On a drone's landing gear, each leg stands on a long horizontal skid tube. This part joins the two, at right angles. Datum: where the two axes cross.

- Skid: 20 mm outside, running through, with a 3.1 mm cross hole at the datum, square to both tubes.
- Leg: 20 mm outside, 1.5 mm wall. Its end stops 12 mm from the datum. A 3.1 mm cross hole, parallel to the skid, lies 30 mm up the leg.
- The leg leans 18° from vertical.
- A hard landing brings 265 N up into the skid, centred on its foam sleeve, 118 mm from the datum.
- The ground is 18 mm below the datum, and the part must not touch it.
- A foam sleeve on the skid begins 48 mm from the datum, on one side.
- Mud, rain and gravel; legs and skids are replaced separately.
- Four per drone, making 200 a year.

Two crossing bores in one small body suit printing. PA12 powder needs no tool for 200 a year, and it gives a little under shock.

Of the 265 N, 252 N runs along the leg. The leg's end rests on a web above the skid tube, 1.85 mm at its thinnest, so the load passes from tube to tube in compression: 252 N / 87 mm² = 2.9 MPa. The sleeve's offset also bends the joint, which is to be tested.

The bores are 20.3 mm, which allows for the printed surface, with 0.8 mm chamfers at the mouths. The skid's barrel is 27 mm across and 32 mm long, and leaves 4.5 mm to the ground. The upright is 26.4 mm across and reaches 42 mm up, so it guides 30 mm of leg against the side force of 82 N. Small round bosses give the bolt heads and nuts flat seats on the curved walls.

CAD program (build123d, mm):

```python
"""Skid tee. The skid lies along Y and the leg runs up Z, so Z leans 18 degrees from vertical."""

from build123d import *

CLEAR = {2.5: 2.9, 3: 3.4, 4: 4.5, 5: 5.5, 8: 9}
PRINT_SEAT = 20.3
LEG_START = 12
TEE_D, TEE_L, TEE_H, TEE_BOLT = 27, 32, 42, 30
LOW = (Align.CENTER, Align.CENTER, Align.MIN)


def drill(at, along, d, depth):
    """Cuts a hole from a point, along a direction."""
    with Locations(Plane(at, z_dir=along)):
        Cylinder(d / 2, depth, align=LOW, mode=Mode.SUBTRACT)


X, Y, Z = (1, 0, 0), (0, 1, 0), (0, 0, 1)

with BuildPart() as tee:
    Cylinder(TEE_D / 2, TEE_L, rotation=(90, 0, 0))
    Cylinder(TEE_D / 2 - 0.3, TEE_H, align=LOW)
    Cylinder(4.5, TEE_D + 1, rotation=(0, 90, 0))
    with Locations((0, 0, TEE_BOLT)):
        Cylinder(4.5, TEE_D + 1, rotation=(90, 0, 0))
    drill((0, -TEE_L, 0), Y, PRINT_SEAT, 2 * TEE_L)
    drill((0, 0, LEG_START), Z, PRINT_SEAT, TEE_H)
    chamfer([e for e in tee.edges().filter_by(GeomType.CIRCLE) if abs(e.radius - PRINT_SEAT / 2) < 1e-3 and e.arc_center.Z != LEG_START], 0.8)
    drill((-20, 0, 0), X, CLEAR[3], 40)
    drill((0, -20, TEE_BOLT), Y, CLEAR[3], 40)

result = tee.part
```
